The ring magnet of an outer-rotor fan motor needs a carrier that also closes its magnetic circuit. Take the outside of the carrier's closed end as datum.

- Magnet: rubber-bonded ferrite, four poles, 46.58 outside, 41 bore, from 3.5 to 22; glued in.
- Bush: a brass spigot of 6.45 diameter, to be riveted into the middle.
- Impeller: a plastic hub closes round the outside, with 49.9 mm of room at the closed end. Its 14 crush ribs stand inward to 48.91 mm, to grip the carrier. Four 3 mm studs on a radius of 18.5 come through and are headed over.
- Cooling air: eight 4.5 mm openings in the hub, on a radius of 12.5, at 45° pitch, the first 22.5° from a stud, must continue through.

It spins at 6,000 rpm in air that may be damp, and passes 40 mN m from magnet to impeller. 500,000 a year.

The circuit needs iron and the magnet needs a cup, so this is a drawn steel cup. DC01 at 1.2 mm draws well. A blank of about 80 mm for a 48 mm mean diameter is a ratio of 1.67, which one draw can manage. Turning it from bar would waste most of the metal.

The cup is 49 mm outside, which crushes the hub's ribs by 0.045 mm a side, and 22 high, flush with the magnet's end. Its 46.6 bore, measured over the zinc, leaves 0.02 mm across for glue. A drawn cup varies by more than that, but the rubber-bonded magnet gives: a bore 0.05 mm tighter than the ring squeezes it by only 0.1%. The inside corner radius is 2.5 mm, just over two sheet thicknesses, so the sheet does not tear. The magnet seats where that corner begins.

All holes are pierced after the draw, which would otherwise pull them out of shape: 6.5 for the bush, four of 3.15 for the studs and eight of 4.5 for air. Zinc plating protects the steel from damp.

CAD program (OpenSCAD, mm):

```openscad
// Yoke.

$fn = 96;

stakes = 4;
stake_r = 18.5;
stake_d = 3;
vents = 8;
vent_r = 12.5;
vent_d = 4.5;
yoke_d = 49;
yoke_t = 1.2;
yoke_z = 3.5;
yoke_top = 25.5;
yoke_bend = 2.5;
yoke_hole = 6.5;
stake_hole = stake_d + 0.15;

eps = 0.01;

// Half section of a cylinder with a rounded bottom edge
module half_section(r, h, bend) {
    hull() {
        square([r - bend, h]);
        translate([0, bend]) square([r, h - bend]);
        translate([r - bend, bend]) circle(r = bend);
    }
}

module shell() {
    h = yoke_top - yoke_z;
    rotate_extrude($fn = 192)
        difference() {
            half_section(yoke_d / 2, h, yoke_bend + yoke_t);
            translate([0, yoke_t])
                half_section(yoke_d / 2 - yoke_t, h, yoke_bend);
        }
}

module hole(d) {
    translate([0, 0, -eps]) cylinder(d = d, h = yoke_t + 2 * eps);
}

module polar_array(r, start, count) {
    for (i = [0 : count - 1])
        rotate(start + i * 360 / count) translate([r, 0, 0]) children();
}

module yoke() {
    difference() {
        shell();
        hole(yoke_hole);
        polar_array(stake_r, 0, stakes) hole(stake_hole);
        polar_array(vent_r, 180 / vents, vents) hole(vent_d);
    }
}

yoke();
```
